Inside a transfer switch's drive, this part closes the gear train and carries what lies in front. 8,000 a year; greased gears behind, mains electronics ahead.

Coordinates are x, y from the output shaft, depths forward from the housing's back. Housing posts end at depth 33: (-13, 40), (-13, -41), (84, 39), (92, -42).

Behind: two 6 mm axles to steady and keep in, at (56.0, -16.8) ending at depth 25, and (40.3, 11.7) ending at 35. Their gears end at 20 and 31.5; the second carries up to 1,100 N at its pinion. The output wheel ends at 31, its 26 mm hub runs on through. The motor pinion at (84, 0) ends at 12 and must not creep off its 6 mm shaft.

Ahead: a 3 mm sliding fork, guided along x at (40, 0) and (80, 0); a circuit board at 45.4, fixed at (45, 41), (45, -44), (112, ±24); a 4 mm rod from depth 39 at (56, -24).

Keep clear of 12.2 mm columns at (30, ±43) and of motor leads rising at (111, 38), which need tying.

Most of this part is precise positions at different heights, which is what a moulding gives cheaply. It is a 3 mm plate, 138 x 92, with bosses on both sides, in glass-filled PA6 for stiffness and V0 grade because it carries the mains board.

The axle bosses reach down to 0.2 mm from their gears, so they support the axles close to the load and limit end play. Each hole has a shoulder that keeps its axle from working out. If the second axle put its pinion's whole 1,100 N on the cover, the pressure would be 1,100/(6 x 3.3) = 56 MPa, and only at motor stall.

A ring round the 26.2 hub hole stops the output wheel 0.2 from its face. A post 4.4 thick at its root ends 0.8 in front of the motor pinion, offset so that it meets the pinion and not the shaft.

In front, two 6 mm guide bosses stand 0.3 higher than the fork, so their screws cannot clamp it. Four posts carry the board and another grips the rod. One corner is left out for the motor leads, with a post beside it to tie them to.

The part in CadQuery (millimetres):

```python
"""Gear cover. Holds the axles and the output gear's hub, guides the fork and carries the board.

Origin on the output shaft's axis, in the plate's back, which lies at depth 33; z points forward.
"""

import math
import cadquery as cq

DRAFT = 0.5
BOSS_ROOT = 0.8
PLAY = 0.2  # round moulded and stamped pieces
PLASTIC_PRESS = 0.04
SIDES = (1, -1)
SMALL_PILOT, SMALL_CLEAR = 2.4, 3.3  # holes for 2.9 tapping screws
DRIVE_SCREWS = [(sx * 30, sy * 43) for sx in SIDES for sy in SIDES]
MOTOR_X = 84
FIRST_STAGE, SECOND_STAGE, THIRD_STAGE = (1, 12, 53), (1.25, 11, 41), (1.5, 12, 44)
FIRST_AXLE_ANGLE = 211
AXLE = 6
MESH_ROOM, PINION_STOP = 0.15, 4.4  # the first mesh stands this much wide, for the play of the motor's two spigots
SECOND_Z = 12
OUTPUT_Z = 21
OUTPUT_WIDE = 10
FIRST_END, SECOND_END = OUTPUT_Z - 1, OUTPUT_Z + OUTPUT_WIDE + 0.5
FIRST_AXLE_Z = -3
FIRST_AXLE_LONG = 28
SECOND_AXLE_Z = 3
SECOND_AXLE_LONG = 32
GEAR_COVER_Z, GEAR_COVER_THICK, GEAR_COVER_EDGES = 33, 3, (-20, 118, -48, 44)
AXLE_SHOULDERS = FIRST_AXLE_Z + FIRST_AXLE_LONG - GEAR_COVER_Z, SECOND_AXLE_Z + SECOND_AXLE_LONG - GEAR_COVER_Z  # in the gear cover: they keep the axles in their seats
GEAR_COVER_SCREWS = [(-13, 40), (-13, -41), (84, 39), (92, -42)]
GEAR_HUB = 26
FORK_THICK = 3
FORK_GUIDES = (40, 80)
FORK_GUIDE = 6
LOCK_ROD_AT = (56, -24)
LOCK_ROD = 4
LOCK_ROD_Z = 39
BOARD_Z = 45.4
LEAD_CORNER, TIE_POST = (101, 29), (103.5, 107.5, 27.5, 31)  # left free for the motor leads
COVER_BOARD_SCREWS = [(45, 41), (45, -44), (112, 24), (112, -24)]


def polar(radius, angle, centre=(0, 0)):
    return (centre[0] + radius * math.cos(math.radians(angle)), centre[1] + radius * math.sin(math.radians(angle)))


def bearing(start, end):
    return math.degrees(math.atan2(end[1] - start[1], end[0] - start[0]))


def centres(stage):
    return stage[0] * (stage[1] + stage[2]) / 2


MOTOR_AT = (MOTOR_X, 0)
FIRST_AXLE = polar(centres(FIRST_STAGE) + MESH_ROOM, FIRST_AXLE_ANGLE, MOTOR_AT)
AXLE_REACH = math.hypot(*FIRST_AXLE)
AXLE_SPREAD = math.degrees(math.acos((centres(THIRD_STAGE) ** 2 + AXLE_REACH**2 - centres(SECOND_STAGE) ** 2) / (2 * centres(THIRD_STAGE) * AXLE_REACH)))
SECOND_AXLE = polar(centres(THIRD_STAGE), bearing((0, 0), FIRST_AXLE) + AXLE_SPREAD)


def block(x0, x1, y0, y1, start, end, radius, draft=0):
    sketch = cq.Sketch().rect(x1 - x0, y1 - y0).vertices().fillet(radius).reset()
    return cq.Workplane("XY", origin=((x0 + x1) / 2, (y0 + y1) / 2, start)).placeSketch(sketch).extrude(end - start, taper=draft)


def posts(places, diameter, start, end, draft=0):
    return cq.Workplane("XY", origin=(0, 0, start)).pushPoints(places).circle(diameter / 2).extrude(end - start, taper=draft)


def boss(place, diameter, start, end, draft=DRAFT):
    """A drafted post whose root is rounded into the wall at start."""
    radius, long, skirt = diameter / 2, abs(end - start), diameter / 2 + BOSS_ROOT + 0.1
    slope = math.radians(draft)
    root = BOSS_ROOT * math.tan(math.pi / 4 - slope / 2)  # from the corner to the ends of the rounding
    post = (
        cq.Workplane("XZ")
        .moveTo(0, -0.1)
        .lineTo(skirt, -0.1)
        .lineTo(skirt, 0)
        .lineTo(radius + root, 0)
        .tangentArcPoint((radius - root * math.sin(slope), root * math.cos(slope)), relative=False)
        .lineTo(radius - long * math.tan(slope), long)
        .lineTo(0, long)
        .close()
        .revolve(360, (0, 0, 0), (0, 1, 0))
    )
    if end < start:
        post = post.rotate((0, 0, 0), (1, 0, 0), 180)
    return post.translate((*place, start))


AXIS = [(0, 0)]

face, board, thrust = GEAR_COVER_THICK, BOARD_Z - GEAR_COVER_Z, OUTPUT_Z + OUTPUT_WIDE + PLAY - GEAR_COVER_Z
guides, (left, right, bottom, top) = [(x, 0) for x in FORK_GUIDES], GEAR_COVER_EDGES

corners = [(left, bottom), (right, bottom), (right, LEAD_CORNER[1]), LEAD_CORNER, (LEAD_CORNER[0], top), (left, top)]
plate = cq.Sketch().polygon(corners + corners[:1]).vertices().fillet(2).reset()
cover = cq.Workplane("XY").placeSketch(plate).extrude(face, taper=1)
cover = cover.union(block(*TIE_POST, 0, board - 1, 1, DRAFT))  # the motor leads are tied to it
for x, y in DRIVE_SCREWS[:2]:
    cover = cover.cut(block(x - 6.2, x + 6.2, y - 6.2, y + 6.2, 0, face, 1))

cover = cover.union(posts(AXIS, GEAR_HUB + 6, 0, thrust)).cut(posts(AXIS, GEAR_HUB + PLAY, face, -face))
cover = cover.faces("<Z").edges(cq.selectors.RadiusNthSelector(0)).chamfer((1.4 - PLAY) / 2)

cover = cover.union(boss(FIRST_AXLE, 11, 0, FIRST_END + PLAY - GEAR_COVER_Z))
cover = cover.union(posts([SECOND_AXLE], 11, 0, SECOND_END + PLAY - GEAR_COVER_Z))
for axle, shoulder in zip((FIRST_AXLE, SECOND_AXLE), AXLE_SHOULDERS):
    cover = cover.cut(posts([axle], AXLE + 0.05, FIRST_END - GEAR_COVER_Z, shoulder))
    cover = cover.cut(posts([axle], AXLE - 2, face, shoulder, DRAFT))
cover = cover.union(boss((MOTOR_X + 5.5, 0), PINION_STOP, 0, SECOND_Z + 0.8 - GEAR_COVER_Z))  # keeps the pinion on its shaft

cover = cover.union(posts(guides, FORK_GUIDE, face, face + FORK_THICK + 0.3))
cover = cover.cut(posts(guides, SMALL_PILOT, face + FORK_THICK + 0.3, 0))

cover = cover.union(posts(COVER_BOARD_SCREWS[:2], 6.5, face, board, DRAFT))
for place in COVER_BOARD_SCREWS[2:]:
    cover = cover.union(boss(place, 6.5, face, board))
cover = cover.cut(posts(COVER_BOARD_SCREWS, SMALL_PILOT, board, face - 1, DRAFT))

cover = cover.union(posts([LOCK_ROD_AT], 7, face, board, DRAFT))
cover = cover.cut(posts([LOCK_ROD_AT], LOCK_ROD - PLASTIC_PRESS, board, LOCK_ROD_Z - GEAR_COVER_Z))
cover = cover.cut(posts(GEAR_COVER_SCREWS, SMALL_CLEAR, face, 0))

result = cover
```
